- Turns a floating ceramic ball from outside a 16 bar valve, with 100 N·m. Heights are from the ball's centre.
- Ball: slot 12 wide, floor at 34.5 with R1.5 corners, mouth at 44.5, across the pipe when open. Concentrated loads would chip it.
- Ceramic liner: 32 mm hole up to 50, in which a 2.5 mm O-ring on the stem seals.
- Retainer: 25.5 mm bore, underside at 54.5, with a 32 × 25 × 1.5 PTFE washer below it. Pressure must not push the stem past it.
- Two 25 mm bushes, at 57–67 and 109–119; packing for a 25 mm shaft between them.
- Stop plate, 3 thick, at 120: turns with the stem and must not lift off.
- Lever socket, above the plate: takes a 25 mm round with two flats 17 across; stem no higher than 160.
- The foot is wetted by slurry, dilute nitric acid and cold dilute caustic soda. 1,000 a year.

17-4PH resists the named media and is strong enough for hard contact on ceramic. The stem is turned from bar; flats and tang are milled.

The tang is 11.9 mm thick and curves away at R20 near its ends. At 100 N·m it bears with 4 kN over 8 mm of height, an estimated 940 MPa of contact pressure, and its ends do not dig in.

A 31.6 mm collar from 45 to 53 is wider than the retainer's bore. Blow-out force is 1.6 × π/4 × 32² = 1.3 kN, or under 5 MPa on the washer. Its 28 mm groove squeezes the O-ring by 20%.

The shank is 24.9 mm, for 0.1 mm of play in the bushes. From 120 to the top at 142 it has flats 16.9 mm across. Even a round bar of that size would see only 105 MPa in torsion. A groove at 123.3 takes a standard DIN 471 ring that holds the stop plate down.

CAD program (build123d, mm):

```python
"""Stem."""

from build123d import *

PLAY = 0.1
EDGE = 0.5
GROOVE_W = 3.4
GROOVE_DEPTH = 2
ROOF_Z = 45.5
BALL_TOP = ROOF_Z - 1
SLOT_W, SLOT_Z, SLOT_R = 12, 34.5, 1.5
STEM_D, STEM_TOP, STEM_ROUND = 25, 142, 5
SHANK_D = STEM_D - PLAY
FLATS = 17  # ISO 691; takes the socket of a loose 300 mm lever, cranked to pass over two studs beside the stem
TANG_W, TANG_Z = SLOT_W - PLAY, SLOT_Z + SLOT_R
TANG_Y, TANG_CROWN = 14, 20  # its flanks curve away at their ends, so that no edge bears on the ceramic
STEM_HOLE = 32
COLLAR_D, COLLAR_Z, COLLAR_TOP = STEM_HOLE - 0.4, BALL_TOP + EDGE, 53
STEM_RING_D, STEM_RING_Z = STEM_HOLE - 2 * GROOVE_DEPTH, 48.2
GLAND_TOP = 119
STOP_Z = GLAND_TOP + 1
STOP_T = 3
CLIP_Z = STOP_Z + STOP_T + 0.3
CLIP_GROOVE_D = 23.9
CLIP_GROOVE_W = 1.3


def outline(*corners):
    """A polygon; a corner given as (u, v, radius) is rounded."""
    with BuildSketch() as sketch:
        with BuildLine():
            Polyline([c[:2] for c in corners], close=True)
        make_face()
        for u, v, radius in (c for c in corners if len(c) == 3):
            fillet(sketch.vertices().sort_by_distance((u, v, 0))[0], radius)
    return sketch.sketch


def tang_flank():
    """Corners of the tang's flank at +x; the other is the same, half a turn on."""
    x = TANG_W / 2
    return [(x - 0.6, -TANG_Y - 4), (x, -TANG_Y, TANG_CROWN), (x, TANG_Y, TANG_CROWN), (x - 0.6, TANG_Y + 4)]


shank, collar = SHANK_D / 2, COLLAR_D / 2
with BuildPart() as stem:
    with BuildSketch(Plane.XZ):
        add(outline((0, TANG_Z), (collar - 1, TANG_Z), (collar, TANG_Z + 1), (collar, COLLAR_TOP), (shank, COLLAR_TOP),
                    (shank, STEM_TOP, STEM_ROUND), (0, STEM_TOP)))
        with Locations((COLLAR_D / 2, STEM_RING_Z)):
            Rectangle(COLLAR_D - STEM_RING_D, GROOVE_W, mode=Mode.SUBTRACT)
        with Locations((STEM_D / 2, CLIP_Z + CLIP_GROOVE_W / 2)):
            Rectangle(STEM_D - CLIP_GROOVE_D, CLIP_GROOVE_W, mode=Mode.SUBTRACT)
    revolve(axis=Axis.Z)
    with BuildSketch(Plane.XY.offset(STOP_Z)):  # lever flats, along the ball's bore
        with GridLocations(0, FLATS - PLAY + STEM_D, 1, 2):
            Rectangle(STEM_D, STEM_D)
    extrude(amount=STEM_TOP - STOP_Z, mode=Mode.SUBTRACT)
    with BuildSketch(Plane.XY.offset(TANG_Z)):  # tang
        Circle(COLLAR_D)
        add(outline(*tang_flank(), *[(-x, -y, *r) for x, y, *r in tang_flank()]), mode=Mode.SUBTRACT)
    extrude(amount=COLLAR_Z - TANG_Z, mode=Mode.SUBTRACT)

result = stem.part
```
